- Carries a flat-twin petrol engine on four rubber isolators at the back of a drone.
- Datum: crankshaft axis; x sideways, z up.
- Engine face: 56 mm square, four M5 threads at x ±20, z ±20 mm.
- Isolators: 20 mm in diameter, at x ±37 mm, z +43 and −35 mm. They have M5 threads 7.5 mm deep in their rear faces and take M5 × 10 button-head screws, heads 9.5 mm across.
- Throttle rod: 3 mm in diameter, runs lengthwise past the plate on the left, at x −21 mm, z +35 to +38 mm.
- Engine with propeller: 1.8 kg, centre of mass about 70 mm behind the isolators.
- Loads: 90 N of thrust forward, together with 5.7 g vertically.
- Vibration, petrol, oil and engine heat.
- Output: 100 a year.

At 5.7 g the engine weighs 100 N. Acting 70 mm behind the isolators, it puts 7 N·m on the two rows 78 mm apart, or 45 N per isolator; thrust adds 22.5 N. The longest arm, 29 mm from engine screw to isolator, then bends with 1.9 N·m. At 15 × 6 mm it sees 21 MPa, low enough to live with vibration in 6061-T6.

The screws set the thickness. Under their heads, 11 mm cups are sunk 2 mm into the 6 mm plate. That leaves a 4 mm grip, so a 10 mm screw enters the isolator by 6 of its 7.5 mm.

The plate is milled and anodised against petrol and oil. A 58 × 56 mm centre backs the engine's face, and four arms end in 23 mm ears that cover the isolators. The upper arms start at x ±22, z +14 mm, so that the left one passes the throttle rod with 1.5 mm to spare. Corners of 3.5 mm radius suit a 6 mm cutter and ease the stress at the arms' roots. The 32 mm centre hole saves 13 g.

The part in CadQuery (millimetres):

```python
"""Engine mount. Drawn flat: x opposite to the aircraft's, y up, its rear face at the top."""

import math
import cadquery as cq

ENGINE_Z = 251
ISOLATORS = (37, (216, 294))
ENGINE_PLATE, ENGINE_SCREWS = 6, 20


def corners(x, y):
    return [(-x, -y), (x, -y), (x, y), (-x, y)]


ISOLATOR_SPOTS = [(x, z) for z in ISOLATORS[1] for x in (-ISOLATORS[0], ISOLATORS[0])]
ENGINE_SPOTS = corners(ENGINE_SCREWS, ENGINE_SCREWS)
MOUNT_EARS = [(x, z - ENGINE_Z) for x, z in ISOLATOR_SPOTS]
EAR_D, EAR_CUP, ENGINE_HOLES = 23, (11, 2), (5.3, 32)
CASE = 28


def engine_mount_outline():
    outline = cq.Sketch().rect(2 * CASE + 2, 2 * CASE)
    for x, z in MOUNT_EARS:
        foot = (math.copysign(22, x), 14) if z > 0 else (math.copysign(ENGINE_SCREWS, x), -ENGINE_SCREWS)
        length = math.dist((x, z), foot)
        angle = math.degrees(math.atan2(foot[1] - z, foot[0] - x))
        ear = cq.Location((x, z, 0), (0, 0, 1), angle)  # its x axis points to the foot
        outline = outline.push([ear]).circle(EAR_D / 2).reset()
        outline = outline.push([ear * cq.Location((length / 2, 0, 0))]).rect(length, 15).reset()
    return outline.clean().reset().vertices().fillet(3.5).reset()


result = (
    cq.Workplane("XY")
    .placeSketch(engine_mount_outline())
    .extrude(ENGINE_PLATE)
    .faces(">Z")
    .workplane(origin=(0, 0, ENGINE_PLATE))
    .pushPoints(MOUNT_EARS)
    .cboreHole(ENGINE_HOLES[0], EAR_CUP[0], EAR_CUP[1])
    .pushPoints(ENGINE_SPOTS)
    .hole(ENGINE_HOLES[0])
    .pushPoints([(0, 0)])
    .hole(ENGINE_HOLES[1])
)
```
